In each pole of a three-pole circuit breaker, a pair of these links pushes a rocker down to close the contacts and holds it there. The links join two 10 mm pins 52 mm apart, one in a pair of levers, the other in a pair of rocker plates; both pairs leave 26 mm between them, of which a spacer on each pin, 16 mm in diameter and 17.3 mm long, takes the middle. A 34 mm sleeve on the levers' shaft lies 40 mm from the first pin, centre to centre. Closed, the pair carries 2,000 N in compression, and it has to last 10,000 cycles indoors; the yearly need is 6,000 links.

Each link carries 1,000 N of thrust between two pins. In 4 mm plate that is 1,000 N / (10 × 4 mm) = 25 MPa on the holes. Buckling is no concern: a strip of 20 × 4 mm, 52 mm long between pins, would buckle only at about 80 kN, long after it had yielded.

Thickness is governed by the stack. Two links and the spacer come to 25.3 mm in a 26 mm fork, and the 0.7 mm left over absorbs the tolerance of plates used as rolled. Thicker plate would use that up and could jam the joint.

The outline is the simplest that works: straight sides and two round ends of 10 mm radius, which leave 5 mm of wall round each hole and clear the shaft's sleeve by 13 mm. It has no left or right hand, so one part serves all six places. I have it laser-cut from S355 and reamed, because play in these holes is lost from the contacts' travel, then zinc-plated.

The model, in CadQuery:

```python
"""Pole link."""

import cadquery as cq

LINK = 52
LINK_T = 4
PIN_D = 10


result = (
    cq.Workplane("XY", origin=(LINK / 2, 0, 0))
    .slot2D(LINK + 2 * PIN_D, 2 * PIN_D)
    .extrude(LINK_T)
    .pushPoints([(-LINK / 2, 0), (LINK / 2, 0)])
    .circle(PIN_D / 2)
    .cutThruAll()
)
```
